Job: carry a water swivel's load into a thin hatch. The swivel stands on the robot's 3 mm aluminium hatch and holds a long hose pole. When the hose hangs from the pole's end, the swivel is tilted by 46 N m, in any direction.

All sizes are from the swivel's axis. Above the hatch is a round flange, 104 mm across. A 60 mm barrel passes down through a 60.4 mm hole in the hatch. Four M5 screws go through flange and hatch on an 82 mm circle, two on each of the x and y axes, with lock nuts 8 mm across flats underneath. Two stiffening ribs hang from the hatch, parallel to y; their inner faces are at x = ±60.5. Your part goes under the hatch, between them. The space is damp. 300 a year.

Tilted by 46 N m, the flange pivots on its rim, 52 mm out, and the farthest screw sits 41 mm beyond the axis. Its pull stays below 46,000 / 93 = 495 N. An 8 mm nut would put that on a small spot of 3 mm sheet.

A 4 mm plate of 6061 under all four nuts spreads it. It is 110 mm square, so it reaches to 5.5 mm from each rib and hands the load to the hatch close beside them. A ring just wide enough for the nuts would leave more thin sheet to bend.

The middle hole is 61 mm, a little wider than the hatch's, so the plate never touches the barrel or decides where it sits. The screw holes are 5.5 mm, with 7.7 mm of metal left inside them. It is laser cut flat and deburred; the corners have a radius of 15 mm.

The part in FreeCAD (millimetres):

```python
"""Swivel backing plate."""

import math

import FreeCAD as App
import Part
from FreeCAD import Vector

CLEAR = {3: 3.4, 4: 4.5, 5: 5.5, 6: 6.6, 8: 9}  # clearance holes
FLANGE_PCD = 82
BARREL_D = 60
BACKING_W, BACKING_T = 110, 4


def polar(r, degrees):
    return r * math.cos(math.radians(degrees)), r * math.sin(math.radians(degrees))


def holes(shape, d, depth, *places):
    """Cut cylinders that start at the places and run along z."""
    return shape.cut([Part.makeCylinder(d / 2, depth, Vector(x, y, 0)) for x, y in places])


FLANGE_HOLES = [polar(FLANGE_PCD / 2, 90 * k) for k in range(4)]


def make_swivel_backing_plate():
    plate = Part.makeBox(BACKING_W, BACKING_W, BACKING_T, Vector(-BACKING_W / 2, -BACKING_W / 2, 0))
    corners = [e for e in plate.Edges if abs(e.BoundBox.ZLength - BACKING_T) < 0.01]
    plate = plate.makeFillet(15, corners)
    plate = holes(plate, BARREL_D + 1, BACKING_T, (0, 0))
    plate = holes(plate, CLEAR[5], BACKING_T, *FLANGE_HOLES)
    return plate


result = make_swivel_backing_plate()
Part.show(result)
```
